Needed 200,000 times a year, this is the toothed lower jaw of a toy raptor, which swings 42.8° and closes on a child's finger with at most 5 N. Take the hinge as datum, x along the lip and y up: the jaw is screwed from below to a lever 6 mm wide whose flat underside lies at y = −9 from x = 12.6 to 19.3 and drops to a heel at y = −10.8 behind that, with a 2.2 mm screw at x = 17, and it swings round a fixed throat drum on the hinge, 13.5 mm in radius and 18 mm wide with edges rounded to 4 mm. Its rear turns inside the head's opening, which is 7.8 mm in radius about the hinge. When shut it meets upper teeth that hang from y = 6.7 to 4.4, on a curve that runs from 10.7 mm either side of the middle at x = 22.6 to a front at x = 54.9.

The jaw is one ABS moulding with its teeth, so there is no second piece to glue and none to lose. Thirty blunt teeth, up to 2.4 mm high, stand on a lip at y = 4.3, inside the upper row. They are tapered so that the mould opens along y.

The body is a tub with a 2.4 mm wall, 27 mm wide at the rear and ending at x = 54.5. Rounded cheeks of 4.5 mm radius run back past the hinge and cover the joint from the side. The inner rear is cut to the drum's shape with 0.4 mm to spare, so it clears at every angle. Left to itself, the slope under the cheeks would run the floor out to a feather edge at about x = 8.9, which would fill badly and be sharp to a child's finger. So the floor is cut back square to x = 10.5, where it is 1.2 mm thick, and its lower edge is rounded to 0.8 mm. The cut is 17 mm wide and leaves the cheeks whole.

A solid block rises from the floor to y = −9 as the lever's seat. Two low ribs, 6.2 mm apart, stop the jaw from twisting on its single screw. The screw's head sits in a 4.7 mm well with 2 mm of plastic above it.

The model, in CadQuery:

```python
"""Jaw. About the hinge: x along the lip, y up from it, z across."""

import math
import cadquery as cq

RIGHT, LEFT = -1, 1
RIB = 1.3
DRAFT, RIB_DRAFT = 1.5, 0.7
FIT = 0.1  # added on each side of the lever's seat
FAR = 30  # beyond the flanks
JAW_LIP = 4.3
JAW_WALL = 2.4
JAW = [(-9, 13, 20, 3.6), (2, 13.4, 20, 3.6), (11, 13.2, 18, 3.4), (18, 12.3, 17.2, 3), (24, 10.6, 13.4, 2.7), (30, 8.7, 11, 2.6), (38, 6.9, 9.2, 2.5), (46, 5.4, 7, 2.5),
       (51, 4.4, 5.1, 2.4), (53.6, 2.9, 3.1, 2.2), (54.5, 1, 1.3, 2)]  # along, half width, depth, fullness
CHEEK, CHEEK_RADIUS, CHEEK_SLOPE = (-3, -0.3), 4.5, 28
FLOOR_END, FLOOR_HALF, FLOOR_ROUND = (10.5, -12.3), 8.5, 0.8  # where the floor ends and turns under, half the width of the cut, the round of its lower edge
LOWER_TEETH = ([(21, 10.25), (30, 7.45), (38, 5.65), (46, 4.15), (50.5, 3.2), (52.4, 1.8), (53, 0)], 15, 2.4)  # line, count a side, height
TOOTH = (1.25, 1)  # half length and half width at the root
TOOTH_SIZES = [(0, 0.85), (0.3, 1), (0.7, 0.75), (1, 0.65)]  # from the back of a row to its front
JAW_SCALES = (3.3, 2.6, 0.45)  # along the lower lip: pitch, depth, height
GULLET_RADIUS = 13.5
GULLET_Y = 9
GULLET_EDGE = 4
GULLET_GAP = 0.4  # the jaw is relieved by so much where it swings round the gullet
JAW_LEVER_Y = 3
JAW_SEAT = -9
JAW_SCREW = 17
CLEARANCE = 2.4
WELL = 4.7
SCREW_FLOOR = 2


def toward(start, length, angle):
    return (start[0] + length * math.cos(math.radians(angle)), start[1] + length * math.sin(math.radians(angle)))


def shifted(start, step):
    return (start[0] + step[0], start[1] + step[1])


def between(a, b, t):
    return (a[0] + (b[0] - a[0]) * t, a[1] + (b[1] - a[1]) * t)


def xyz(place, y=0):
    return (place[0], y, place[1])


def pairs(items):
    """Each item with the next one."""
    return list(zip(items, items[1:]))


def totals(steps):
    """The running sums of the steps, from 0."""
    sums = [0]
    for step in steps:
        sums.append(sums[-1] + step)
    return sums


def count_up_to(knots, s):
    """How many of the knots lie at or before s."""
    return sum(knot <= s for knot in knots)


KEEL = cq.Plane(origin=(0, JAW_LIP, 0), xDir=(1, 0, 0), normal=(0, 0, -1))
JAW_ROWS = [(u, half, u, -half, deep, full, full, 0.5) for u, half, deep, full in JAW]


def smooth(knots, rows):
    """A function that runs through the rows at the knots, and never overshoots them."""
    rates = [[(v - u) / (t1 - t0) for u, v in zip(a, b)] for (a, b), (t0, t1) in zip(pairs(rows), pairs(knots))]
    slopes = [rates[0], *([2 * p * q / (p + q) if p * q > 0 else 0 for p, q in zip(a, b)] for a, b in pairs(rates)), rates[-1]]

    def row_at(s):
        k = min(max(count_up_to(knots, s) - 1, 0), len(rows) - 2)
        h = knots[k + 1] - knots[k]
        t = min(max((s - knots[k]) / h, 0), 1)
        return [(1 + 2 * t) * (1 - t) ** 2 * a + t * (1 - t) ** 2 * h * p + t * t * (3 - 2 * t) * b + t * t * (t - 1) * h * q
                for a, b, p, q in zip(rows[k], rows[k + 1], slopes[k], slopes[k + 1])]

    return row_at


def table(rows):
    return smooth([row[0] for row in rows], [row[1:] for row in rows])


def spread(rows, step):
    """An even number of rows at equal steps through the given ones."""
    runs = totals(math.hypot((math.dist(a[:2], b[:2]) + math.dist(a[2:4], b[2:4])) / 2, a[4] - b[4]) for a, b in pairs(rows))
    row_at, count = smooth(runs, rows), 2 * round(runs[-1] / step / 2) + 1
    return [row_at(runs[-1] * k / count) for k in range(count + 1)]


def inset(rows, wall):
    """The rows of the room inside a skin; those that leave no room are dropped."""
    rows, room = spread(rows, 2), []
    for k, row in enumerate(rows):
        a, b = rows[max(k - 1, 0)], rows[min(k + 1, len(rows) - 1)]
        span = math.dist(row[:2], row[2:4])
        ux, uz = (row[2] - row[0]) / span, (row[3] - row[1]) / span
        ahead = [abs((b[i] - a[i]) * uz - (b[i + 1] - a[i + 1]) * ux) + 1e-6 for i in (0, 2)]
        first, second = (wall * min(math.dist(a[i:i + 2], b[i:i + 2]) / d, 2.5) for i, d in zip((0, 2), ahead))
        deep = row[4] - wall * math.hypot(1, 2 * (b[4] - a[4]) / sum(ahead))
        if span - first - second > 2 and deep > 1:
            room.append((row[0] + ux * first, row[1] + uz * first, row[2] - ux * second, row[3] - uz * second, deep, *row[5:]))
    return room


def arch(span, high, count, full=(2, 2), widest=0.5, draft=0):
    """Evenly spaced points (across, up) of a half section, from rail to rail."""
    fine = []
    for k in range(121):
        t = math.pi * k / 120
        power, reach = (full[0], widest * span) if k <= 60 else (full[1], (1 - widest) * span)
        up = high * math.sin(t) ** (2 / power) if 0 < k < 120 else 0
        fine.append((widest * span - (reach - up * math.tan(math.radians(draft))) * math.copysign(abs(math.cos(t)) ** (2 / power), math.cos(t)), up))
    runs = totals(math.dist(a, b) for a, b in pairs(fine))
    points = []
    for k in range(count + 1):
        s = runs[-1] * k / count
        i = min(count_up_to(runs, s) - 1, 119)
        points.append(between(fine[i], fine[i + 1], (s - runs[i]) / (runs[i + 1] - runs[i])))
    return points


def carve(row, points, raised, draft):
    """A half section's points as (x, up, z), lifted by relief, with no overhang toward either rail."""
    span, last = math.dist(row[:2], row[2:4]), len(points) - 1
    lifted = []
    for k, (across, up) in enumerate(points):
        a, b = points[max(k - 1, 0)], points[min(k + 1, last)]
        way = math.atan2(b[1] - a[1], b[0] - a[0])
        rise = raised(*between(row[:2], row[2:4], across / span), up) if raised else 0
        lifted.append([across - rise * math.sin(way), up + rise * math.cos(way) if 0 < k < last else 0])
    for k in range(1, last // 2):
        for here, before, inward in ((lifted[k], lifted[k - 1], 1), (lifted[last - k], lifted[last - k + 1], -1)):
            here[0] = inward * max(inward * here[0], inward * before[0] + abs(here[1] - before[1]) * math.tan(math.radians(draft)))
    return [xyz(between(row[:2], row[2:4], across / span), up) for across, up in lifted]


def spline(points):
    return cq.Edge.makeSpline(points, parameters=list(range(len(points))), scale=False)


def half_skin(rows, step, count, raised=None, room=False):
    """The half of a body that lies toward +y. A room reaches past the middle plane."""
    wires = []
    for row in spread(rows, step):
        outline = arch(math.dist(row[:2], row[2:4]), row[4], count, row[5:7], row[7], DRAFT)
        points = [cq.Vector(*p) for p in carve(row, outline, raised, DRAFT)]
        if room:
            points = [points[0] - cq.Vector(0, points[1].y, 0), *points, points[-1] - cq.Vector(0, points[-2].y, 0)]
        wires.append(cq.Wire.assembleEdges([spline(points), cq.Edge.makeLine(points[-1], points[0])]))
    return cq.Solid.makeLoft(wires)


def post(place, d, tip, root, draft=RIB_DRAFT):
    """A round post or hole, d across at its tip, which widens toward its root."""
    high = abs(root - tip)
    wide = d + 2 * high * math.tan(math.radians(draft))
    plane = cq.Plane(origin=xyz(place, tip), xDir=(0.6, 0, 0.8), normal=(0, root - tip, 0))
    solid = cq.Solid.makeCone(d / 2, wide / 2, high) if draft else cq.Solid.makeCylinder(d / 2, high)
    return cq.Workplane(obj=solid.moved(cq.Location(plane)))


def drum(radius, half, edge):
    """A drum about z with rounded edges."""
    plane = cq.Plane(origin=(0, 0, 0), xDir=(-1, 0, 0), normal=(0, 0, 1))
    return cq.Workplane(plane).cylinder(2 * half, radius).edges("%CIRCLE").fillet(edge)


def screw_well(place, tip, root):
    """The hole and the well for a screw's head, in a post that ends at y = tip."""
    way = math.copysign(1, root - tip)
    return post(place, WELL, tip + way * SCREW_FLOOR, root).union(post(place, CLEARANCE, tip - way, tip + way * (SCREW_FLOOR + 1), 0))


def teeth(row, gum, way):
    """A horseshoe of teeth that stand on y = gum and point toward way."""
    line, count, high = row
    path = cq.Edge.makeSpline([*(cq.Vector(u, 0, -w) for u, w in line[:-1]), *(cq.Vector(u, 0, w) for u, w in line[::-1])])
    size_at = table(TOOTH_SIZES)
    sizes = [size_at(k / (count - 1))[0] for k in range(count)]
    sizes += sizes[::-1]
    runs, solids = totals((a + b) / 2 for a, b in pairs(sizes)), []
    for run, size in zip(runs, sizes):
        spot, heading = path.positionAt(run / runs[-1]), path.tangentAt(run / runs[-1])
        long, wide, tall = TOOTH[0] * size, TOOTH[1] * (1 + 2 * size) / 3, high * (1 + 2 * size) / 3
        solids.append(cq.Solid.makeLoft([
            cq.Wire.makeEllipse(long * f, wide * f, spot + cq.Vector(0, gum + way * h, 0), cq.Vector(0, way, 0), heading)
            for h, f in ((-0.4, 1), (0.45 * tall, 0.8), (tall, 0.3))
        ]))
    return cq.Workplane().newObject(solids)


def lip_scales(along, across, depth):
    """The height of the row of scales under the lower teeth."""
    pitch, deep, high = JAW_SCALES
    return high * math.sin(math.pi * along / pitch) ** 2 * max(1 - (depth / deep) ** 2, 0) * min(max((along - 3) / 6, 0), 1, abs(across) / 3)


def jaw_profile():
    """The jaw from the side: a round cheek, and a slope from there to the keel."""
    heel = toward(CHEEK, CHEEK_RADIUS, 270 - CHEEK_SLOPE)
    return (
        cq.Workplane("XY", origin=(0, 0, -FAR))
        .moveTo(*shifted(CHEEK, (0, CHEEK_RADIUS + 2)))
        .lineTo(*shifted(CHEEK, (0, CHEEK_RADIUS)))
        .threePointArc(shifted(CHEEK, (-CHEEK_RADIUS, 0)), heel)
        .lineTo(*toward(heel, 30, -CHEEK_SLOPE))
        .lineTo(60, -20)
        .lineTo(60, JAW_LIP + 2)
        .close()
        .extrude(2 * FAR)
    )


def behind_floor():
    """What is cut away between the cheeks, so that the floor ends square and not in a feather edge on the slope."""
    x, y = FLOOR_END
    return (
        cq.Workplane("XY", origin=(0, 0, -FLOOR_HALF))
        .polyline([(0, y - 2), (x + 2, y - 2), (x, y), (x, 0), (0, 0)])
        .close()
        .extrude(2 * FLOOR_HALF)
        .edges(cq.selectors.NearestToPointSelector((x, y, 0)))
        .fillet(FLOOR_ROUND)
    )


seat = (
    cq.Workplane("XZ", origin=(JAW_SCREW, JAW_SEAT, 0))
    .rect(8.4, 2 * (JAW_LEVER_Y + RIB + FIT))
    .extrude(8)
    .edges("|Y")
    .fillet(1)
)
seat = seat.union(
    cq.Workplane("XZ", origin=(JAW_SCREW, JAW_SEAT + 1.6, 0))
    .pushPoints([(0, side * (JAW_LEVER_Y + RIB / 2)) for side in (RIGHT, LEFT)])
    .rect(5, RIB - 0.2)
    .extrude(2)
)

skin = cq.Workplane(obj=half_skin(JAW_ROWS, 0.7, 36, lip_scales).moved(cq.Location(KEEL)))
room = cq.Workplane(obj=half_skin(inset(JAW_ROWS, JAW_WALL), 2, 16, room=True).moved(cq.Location(KEEL)))

result = (
    skin.intersect(jaw_profile())
    .cut(room.cut(seat))
    .cut(drum(GULLET_RADIUS + GULLET_GAP, GULLET_Y + GULLET_GAP, GULLET_EDGE + GULLET_GAP))
    .cut(behind_floor())
    .union(teeth(LOWER_TEETH, JAW_LIP, 1))
    .cut(screw_well((JAW_SCREW, 0), JAW_SEAT, -FAR))
)
```
